In a 150 W soldering iron, the copper tip is loose and must be drawn up tight against the heater. Heights are from the tip's point. The tip is 4.6 mm in diameter up to a shoulder at 11, then 7 mm up to 30, where it meets the heater. The heater's body goes on at 7 mm diameter to a flange at 45.5. A nut on the handle pulls upward at height 44 with a lip of 9.2 mm bore, and has 11 mm of room inside above it. This part passes the nut's pull to the tip's shoulder. It runs at about 380 °C in flux and should carry little heat to the handle. Tips are changed often. Make 300 a year.

The part is a tube with a lip at each end, turned from 303 stainless, which stands the heat and flux and conducts poorly. From shoulder to nut it passes about 3.5 W (16 W/m K x 24 mm² x 300 K / 33 mm).

At the bottom a lip with a 5 mm bore lets the tip's nose through and bears on its shoulder. At the top a 10.6 mm rim, 1 mm thick, lies on the nut's lip. The rim ends at height 45, 0.5 mm below the heater's flange. Without that gap the nut could tighten on the flange and leave the tip loose.

The tube is 9 mm outside and 7.1 inside, so it slides over tip and heater with 0.1 mm to spare and comes off with the nut. The nose tapers over 4 mm to 6.4 mm, which lets the iron closer to tall parts.

The model, in build123d:

```python
"""Iron sleeve. Its lip draws the tip up against the heater."""

from build123d import *

RIM_D = 10.6
RIM_Z = 44
NOSE_BORE = 5
SLEEVE_D = 9
SLEEVE_Z = (8, 45)
TIP_D = 7
SHOULDER_Z = 11


def turned(*profile, mode=Mode.ADD):
    """Revolves (radius, z) corners about Z."""
    with BuildSketch(Plane.XZ) as half:
        Polygon(*profile, align=None)
    revolve(half.sketch, Axis.Z, mode=mode)


(low, top), r, bore, lip = SLEEVE_Z, SLEEVE_D / 2, TIP_D / 2 + 0.05, NOSE_BORE / 2
with BuildPart() as part:
    turned((lip, low), (lip + 0.7, low), (r, low + 4), (r, RIM_Z), (RIM_D / 2, RIM_Z), (RIM_D / 2, top), (bore, top), (bore, SHOULDER_Z), (lip, SHOULDER_Z))

result = part.part
```
